We need the lower half of a network switch case, 4,000 a year. Origin at the case's centre, underside z = 0. It is 105 mm long (x) and 136 mm wide (y), lower edges cut 2 mm at 45° to match the end plates.

- End plates: M3 screws at y ±62.5, z 5.5; at the -x end also y ±29.5, the one at -29.5 pulled with 115 N.
- Cover: rests on the walls at z 32.7, its lips reaching y ±65.5.
- Board: underside z 12, on six posts with 4.2 mm press-in shanks at (±42, ±56) and (-26.5, ±19).
- Connectors through the -y wall, from z 13.6 up: 22.3 x 8.6 at x -21.9; 9 x 11 at -2.4; 6.8 x 9.9 at 9.9.
- Same wall, z 18.2: reset pin at x 20; earth nut, 4.2 mm shank, at x 30.7.
- Heat pad 32 x 12 x 5 at (-22, -44.5), squeezed 1 mm by the board.
- Insulating film at z 8.5.

IP30.

Everything except the holes is constant along x, so this is an extrusion: 6063-T6, sawn, milled, drilled, tapped and powder coated. Floor and walls are 2 mm.

The end screws run into channels drawn at the 2.5 mm tap core. Each is slit open by 1.3 mm, so the die needs no enclosed core. The channels rise to z 8.5, which makes them the film's supports too. At 115 N a thread several millimetres long in aluminium is lightly loaded.

The heat pad must end up 4 mm thick under a board at z 12, so a T-rib carries a 12 mm wide shelf at z 8. It stays just under the film, which can pass over it.

Connector windows are 0.5 mm larger than the bodies all round, for the coat and the board's position, with 0.8 mm corner radii for the cutter. The reset hole is 2.2 mm, too small for the 2.5 mm probe. The wall tops stay plain, so the cover drops straight on.

The model, in CadQuery:

```python
"""Base."""

import cadquery as cq

WIDTH, DEPTH = 108, 136
PLATE, CORNER, SEAM_Z, DIE_R = 1.5, 2, 32.7, 0.4
LENGTH, SIDE = WIDTH - 2 * PLATE, DEPTH / 2
WALL = 2
BOSS_INSET, BOSS_R, BOSS_SLIT = 5.5, 3, 1.3  # screw channels
BOSS = BOSS_INSET + BOSS_R
RIB_Y = 29.5  # further channels hold the end plate at -x, on either side in y of the rail clip that it carries outside, whose ends leave their screws free
BASE_SCREWS = [(way * (SIDE - BOSS_INSET), BOSS_INSET) for way in (-1, 1)]  # y, z
BASE_RIBS = [(way * RIB_Y, BOSS_INSET) for way in (-1, 1)]
M3 = 3
M3_CORE = 2.5
CLINCH_D = 4.2
TAP_DEPTH = 9
TAP_MOUTH = 3.8
STANDOFF_H = 12
BOARD_T = 1.6
BOARD_TOP = STANDOFF_H + BOARD_T
CHIP_POSTS = [(-26.5, y) for y in (-19, 19)]  # on either side of the switch chip, which a second pad, under the cover, presses down
STANDOFFS = [(x, y) for x in (-42, 42) for y in (-56, 56)] + CHIP_POSTS
CONVERTER_AT, CONVERTER_PAD = (-22, -44.5), (32, 12)  # under the input diodes and the step-up converter
CONVERTER_PAD_T = 5
CONVERTER_SQUEEZE = 1
SHELF_T, SHELF_Z = 1.5, STANDOFF_H + CONVERTER_SQUEEZE - CONVERTER_PAD_T  # the base's T-rib, on which that pad stands
TERMINAL_X, JACK_X, DIP_X, RESET_X, EARTH_X = -21.9, -2.4, 9.9, 20, 30.7
RESET_Z, RESET_HOLE, EARTH_Z = 18.2, 2.2, 18.2
HEADER, JACK, DIP = (22.3, 12, 8.6), (9, 14.4, 11), (6.8, 8, 9.9)
WINDOW_R, WINDOW_PLAY = 0.8, 0.5  # play all round for the coat and the scatter of the board's place
WINDOWS = [(x, BOARD_TOP + h / 2, w + 2 * WINDOW_PLAY, h + 2 * WINDOW_PLAY)  # x, z, width, height
           for x, (w, _, h) in ((TERMINAL_X, HEADER), (JACK_X, JACK), (DIP_X, DIP))]


def screw_channel(place, angle):
    """An extruded channel at the tap's core size, open toward +y before it is turned by the angle."""
    y, z = place
    return (
        cq.Workplane("YZ")
        .circle(M3_CORE / 2)
        .extrude(LENGTH / 2, both=True)
        .union(cq.Workplane("XY").box(LENGTH, BOSS_R + DIE_R, BOSS_SLIT, centered=(True, False, True)))
        .rotate((0, 0, 0), (1, 0, 0), angle)
        .translate((0, y, z))
    )


def base_profile():
    """The extruded profile: square corners rounded for the die, screw bosses in full; the chamfer stays crisp."""
    half = (
        cq.Workplane("YZ")
        .polyline([(0, 0), (SIDE, 0), (SIDE, SEAM_Z), (SIDE - WALL, SEAM_Z), (SIDE - WALL, BOSS),
                   (SIDE - BOSS, BOSS), (SIDE - BOSS, WALL),
                   (RIB_Y + BOSS_R, WALL), (RIB_Y + BOSS_R, BOSS), (RIB_Y - BOSS_R, BOSS), (RIB_Y - BOSS_R, WALL),
                   (0, WALL)])
        .close()
        .extrude(LENGTH / 2, both=True)
    )
    nose = cq.Vector(0, SIDE - BOSS, BOSS)
    half = (
        half.edges("|X").edges("not(<Y or <Z)")
        .filter(lambda e: (e.Center() - nose).Length > DIE_R)
        .fillet(DIE_R)
    )
    half = half.edges("|X").edges(cq.selectors.NearestToPointSelector(nose.toTuple())).fillet(BOSS_R)
    half = half.edges("|X").edges(">Y and <Z").chamfer(CORNER)
    half = half.cut(screw_channel(BASE_SCREWS[1], 135)).cut(screw_channel(BASE_RIBS[1], 90))

    shelf_y = CONVERTER_AT[1]
    shelf = (
        cq.Workplane("XY")
        .box(LENGTH, SHELF_T, SHELF_Z, centered=(True, True, False))
        .union(
            cq.Workplane("XY", origin=(0, 0, SHELF_Z - SHELF_T))
            .box(LENGTH, CONVERTER_PAD[1], SHELF_T, centered=(True, True, False))
        )
        .translate((0, shelf_y, 0))
    )
    reach = CONVERTER_PAD[1] / 2 + DIE_R
    return (
        half.mirror("XZ", union=True)
        .union(shelf)
        .edges("|X")
        .edges(cq.selectors.BoxSelector((-LENGTH, shelf_y - reach, WALL / 2), (LENGTH, shelf_y + reach, BOSS)))
        .fillet(DIE_R)
    )


base = base_profile()

for x, z, w, h in WINDOWS:
    window = cq.Workplane("XZ", origin=(x, -SIDE, z)).rect(w, h).extrude(-WALL).edges("|Y").fillet(WINDOW_R)
    base = base.cut(window)
for x, z, d in ((RESET_X, RESET_Z, RESET_HOLE), (EARTH_X, EARTH_Z, CLINCH_D)):
    base = base.cut(cq.Workplane("XZ", origin=(x, -SIDE, z)).circle(d / 2).extrude(-WALL))

base = base.cut(cq.Workplane("XY").pushPoints(STANDOFFS).circle(CLINCH_D / 2).extrude(WALL))

# tapped holes on the rear end and on the port end of the case
base = (
    base.copyWorkplane(cq.Workplane("ZY", origin=(-LENGTH / 2, 0, 0)))
    .pushPoints([(z, y) for y, z in BASE_SCREWS + BASE_RIBS])
    .cskHole(M3, TAP_MOUTH, 90, depth=TAP_DEPTH)
)
base = (
    base.copyWorkplane(cq.Workplane("YZ", origin=(LENGTH / 2, 0, 0)))
    .pushPoints(BASE_SCREWS)
    .cskHole(M3, TAP_MOUTH, 90, depth=TAP_DEPTH)
)

result = base
```
